This axle carries and turns one half of a pool robot's brush. It must slide in from the robot's side, after the brush half is in place, and come out the same way for service.

Distances are from the robot's centre plane, along the axle:
- 0 to 6.1 mm: a plastic bearing with a 6.3 mm bore. The other half's axle enters it from the far side.
- 6.5 to 142.5 mm: the brush core, with a hexagonal bore 8.3 mm across flats.
- 143 to 163 mm: the drive gear's hexagonal bore, 8.04 mm across flats at its outer end and slightly wider at its mouth. Its end wall is 2.5 mm thick, with a 3.4 mm hole on the axis. The gear must be held firmly on the axle, and its own journal carries this end.

The axle turns at 98 rpm. If the brush jams, the gear can put 1.2 N m into it. It runs in chlorinated or salt water. We need 40,000 a year.

Both bores are hexagons, so the axle starts as drawn hexagon bar, 8 mm across flats. The flats carry the torque with no key or pin, and the 0.3 mm of play in the core lets the axle slide in by hand. Stainless steel 316 resists the pool water.

Only the ends are machined. The inner end is turned to a 6 mm journal, 6 mm long, with a small chamfer. It starts 0.5 mm from the centre plane, so the two axles stay 1 mm apart. The outer end is drilled 9.5 mm deep and tapped M3 for 7.5 mm. An M3 x 8 screw through the gear's 2.5 mm wall then has 5.5 mm of thread. The hexagon's corners are bevelled at both ends to find the bores.

A jam is harmless: taking only the 8 mm circle inside the hexagon, 16 x 1,200 / (π x 8³) = 12 MPa. The axle is 162.5 mm long.

The model, in CadQuery:

```python
"""Brush axle."""

import math
import cadquery as cq

AXLE_THREAD = (3, 7.5, 9.5)  # M3, its length and the drilled depth
CORE_X = (6.5, 142.5)
HEX = 8
AXLE_X = (0.5, 163)
AXLE_JOURNAL = 6


def tan(degrees):
    return math.tan(math.radians(degrees))


def turned(profile):
    """The profile (radius, height) revolved about the Z axis."""
    return cq.Workplane("XZ").polyline(profile).close().revolve(360, (0, 0, 0), (0, 1, 0))


x0, x1 = AXLE_X
d, thread, drilled = AXLE_THREAD
r = AXLE_JOURNAL / 2

axle = (
    cq.Workplane("XY", origin=(0, 0, x0))
    .polygon(6, HEX / math.cos(math.radians(30)))
    .extrude(x1 - x0)
    .intersect(turned([(0, x0), (r - 0.5, x0), (r, x0 + 0.5), (r, CORE_X[0]), (HEX / 2 - 0.2, CORE_X[0]), (5, CORE_X[0] + 1.2), (5, x1 - 1.2),
                       (HEX / 2 - 0.2, x1), (0, x1)]))
    .cut(turned([(0, x1), (d / 2, x1), (d / 2, x1 - thread), (1.25, x1 - thread), (1.25, x1 - drilled), (0, x1 - drilled - 1.25 / tan(70))]))
)

result = axle
```
